The robot's foot is a cast frame on a rubber sole, and it needs an upper: a shell that covers the frame and takes the scuffs and kicks of walking indoors. The sole bears the weight, not the shell.

From the ankle's centre (x sideways, y back, z up):

- The frame's plate has its top at z = -42 and is 3 mm thick. It has 2.4 mm holes at x = ±22, y = -76 and at x = ±14, y = 49, open from below.
- Two keels on the plate rise to z = -29 at most, within x = ±13.5, from y = -104 to 24.
- The ankle and the shin's 40 mm wide fork come up through the top. Behind them stands a heel post, 31 mm wide and reaching back to y = 44.
- The foot pitches from -50 to 33° and rolls ±15° against the shin.
- The sole's top is z = -40, about 185 mm long and 76 mm wide. At the toe, before y = -119, a rubber bumper rises to z = -36.5; it is 42 mm wide at its foot and 35 mm at its top.

Two a robot, 6,000 a year. One shape for both feet would save a tool.

Kicks and scuffs decide the material: PA6, which is tough and wears well, moulded with a wall of about 2 mm. The shell is symmetrical about the foot's middle, so one mould serves left and right.

It opens downward and draws straight up from the sole's top at z = -40, with a 0.2 mm seam. The outline shrinks level by level from the sole to the instep at z = -11, so nothing undercuts. The top is cut open from about y = -34 to 46 and about 50 mm wide, for the fork and heel post. The opening's sides lean 3°, so that core and cavity shut on them cleanly.

Four cored posts stand on the frame's plate at z = -42 and take tapping screws from below, out of sight. A notch at the toe fits round the rubber bumper with 0.2 mm play, so rubber meets an obstacle there before the shell's edge. A 1 mm raised panel marks the instep.

CAD program (CadQuery, mm):

```python
"""Shoe."""

import math
import cadquery as cq

Z = cq.Vector(0, 0, 1)
WALL, SEAM, DRAFT = 2, 0.2, 1.5  # SEAM: the shell's edge stands back so far from the parting
SHUT = 3  # lean of the faces on which cavity and core shut
POST_R = 2.1
PILOT_R = 0.9
PILOT_DEPTH = 18
PILOT_DRAFT = 0.55
BOSS_DRAFT = 0.7
GUSSET = (1, 2, 16)  # four brace each post: thickness, start above its tip, slope in degrees
CLOSE_PITCH = 4
FAR = 300  # length of a cutter that passes right through
SHOE_ROWS = [(-44, -124, 62, 33, 38, 29.5, 25, 25), (-37, -122.3, 61.5, 32.2, 37.2, 28.8, 24.4, 24.4), (-31.5, -115, 58.5, 29.3, 34.3, 27, 22, 23), (-27, -99, 55, 26.5, 32, 25.6, 20, 22),
             (-21, -74, 45, 24, 29, 24, 17, 20), (-15, -51, 22, 21.5, 25, 22, 14, 17), (-11, -36, -4, 19, 21, 19, 9, 11)]
SOLE_TOP = -40
SHOE_BALL = 0.27
TOE_BUMPER = [(21, SOLE_TOP - 1, 0), (17.5, -36.5, 1)]  # the sole rises before the toe
INSTEP = [(19, -42, 3), (16, -80, 40), (9, -102, 6)]
ANKLE_OPENING = [(17, -33, 4), (24.5, -14, 8), (24, 14, 30), (18.5, 45.3, 7)]
GRIP = 3  # so much plate a screw passes before it cuts into the shell's post
SHOE_MOUNTS = [(s * x, y, -45) for s in (1, -1) for x, y in ((22, -76), (14, 49))]


def slope(degrees):
    return math.tan(math.radians(degrees))


def both(half):
    """A symmetric outline from its half on the +x side."""
    return [*half, *((-u, v, r) for u, v, r in reversed(half))]


def box_outline(u0, u1, v0, v1, r=0):
    return [(u0, v0, r), (u1, v0, r), (u1, v1, r), (u0, v1, r)]


def outline(corners, inset=0, height=0):
    """A closed wire through corners (u, v, radius), set in by inset."""
    points = [cq.Vector(u, v, height) for u, v, _ in corners]
    hand = math.copysign(1, sum(a.x * b.y - b.x * a.y for a, b in zip(points, points[1:] + points[:1])))
    ways = [(b - a).normalized() for a, b in zip(points, points[1:] + points[:1])]
    turns = [math.atan2(a.cross(b).z, a.dot(b)) for a, b in zip(ways[-1:] + ways, ways)]
    points = [p + Z.cross(a + b) * (hand * inset / (1 + a.dot(b))) for p, a, b in zip(points, ways[-1:] + ways, ways)]
    radii = [max(r - inset * math.copysign(1, turn * hand), 0.8) if r else 0 for (_, _, r), turn in zip(corners, turns)]
    legs = [r * math.tan(abs(turn) / 2) for r, turn in zip(radii, turns)]
    room = [min(1, ((b - a).Length - 0.2) / max(p + q, 1e-9)) for a, b, p, q in zip(points, points[1:] + points[:1], legs, legs[1:] + legs[:1])]
    ends, edges = [], []
    for k, point in enumerate(points):
        leg = legs[k] * min(room[k - 1], room[k])
        ends.append((point - ways[k - 1] * leg, point + ways[k] * leg))
    for k, (start, end) in enumerate(ends):
        if radii[k]:
            edges.append(cq.Edge.makeTangentArc(start, ways[k - 1], end))
        edges.append(cq.Edge.makeLine(end, ends[(k + 1) % len(ends)][0]))
    return cq.Wire.assembleEdges(edges)


def prism(corners, start, end, draft):
    """The outline from one height to another; it narrows toward the end by the draft."""
    wires = [outline(corners, 0, start), outline(corners, slope(draft) * abs(end - start), end)]
    return cq.Workplane(obj=cq.Solid.makeLoft(wires, True))


def peg(height, radius, length, draft):
    """A round peg that rises from a height on the z axis; it narrows by the draft."""
    return cq.Workplane(obj=cq.Solid.makeCone(radius, radius - slope(draft) * length, length, cq.Vector(0, 0, height), Z))


def even(rows, pitch):
    """Rows at even steps, on curves that pass through the given ones and never overshoot them."""
    steps = [math.hypot(b[0] - a[0], max(abs(v - u) for u, v in zip(a[1:5], b[1:5]))) for a, b in zip(rows, rows[1:])]
    rates = [[(v - u) / h for u, v in zip(a, b)] for a, b, h in zip(rows, rows[1:], steps)]
    slopes = [rates[0], *([2 * p * q / (p + q) if p * q > 0 else 0 for p, q in zip(a, b)] for a, b in zip(rates, rates[1:])), rates[-1]]
    out, count = [], min(max(round(sum(steps) / pitch), 12), 26)
    for i in range(count):
        s, k = i * sum(steps) / (count - 1), 0
        while k < len(steps) - 1 and s > steps[k]:
            s, k = s - steps[k], k + 1
        t, h = s / steps[k], steps[k]
        out.append([(1 + 2 * t) * (1 - t) ** 2 * a + t * (1 - t) ** 2 * h * p + t * t * (3 - 2 * t) * b + t * t * (t - 1) * h * q for a, b, p, q in zip(rows[k], rows[k + 1], slopes[k], slopes[k + 1])])
    return out


def post():
    """A hollow post with its gussets, its tip at the origin; the cover's skin ends it."""
    t, start, lean = GUSSET
    reach = POST_R + 40 * slope(lean)
    fin = prism(box_outline(-reach, reach, -t / 2, t / 2), 0, 45, -PILOT_DRAFT)
    body = peg(0, POST_R, 90, -BOSS_DRAFT)
    for angle in (45, 135):
        body = body.union(fin.rotate((0, 0, 0), (0, 0, 1), angle).intersect(peg(start, POST_R - 0.2, 40, -lean)))
    return body.cut(peg(0, PILOT_R, PILOT_DEPTH, PILOT_DRAFT))


def shoe_plan(row):
    _, toe, heel, at_toe, at_ball, at_heel, toe_r, heel_r = row
    return both([(at_toe, toe, toe_r), (at_ball, toe + (heel - toe) * SHOE_BALL, 80), (at_heel, heel, heel_r)])


def shoe_form(wall):
    wires = [outline(shoe_plan(row), 0.9 * wall, row[0] - 0.8 * wall) for row in even(SHOE_ROWS, CLOSE_PITCH)]
    return cq.Workplane(obj=cq.Solid.makeLoft(wires))


def toe_bumper(play=0):
    return (
        cq.Workplane("XY")
        .add(outline(both(TOE_BUMPER), -play, 119 - play))
        .toPending()
        .extrude(130 - 119 + play)
        .rotate((0, 0, 0), (1, 0, 0), 90)
    )


def shoe_shell():
    # the instep's pad stands 1 proud of the skin
    outer = shoe_form(0).union(shoe_form(-1).intersect(prism(both(INSTEP), -36, -1, DRAFT)))

    # all that lies beyond the parting
    far = cq.Workplane("XY").box(4 * FAR, 4 * FAR, FAR).translate((0, 0, SOLE_TOP + SEAM - FAR / 2))

    # the posts stay where the core and the parting cut
    stem = post()
    posts = cq.Workplane("XY").newObject([stem.translate((x, y, z + GRIP)).val() for x, y, z in SHOE_MOUNTS])
    return (
        outer
        .cut(shoe_form(WALL).cut(posts))
        .cut(far.cut(posts))
        .cut(toe_bumper(SEAM))
        .cut(prism(both(ANKLE_OPENING), -30, 30, -SHUT))
    )


result = shoe_shell()
```
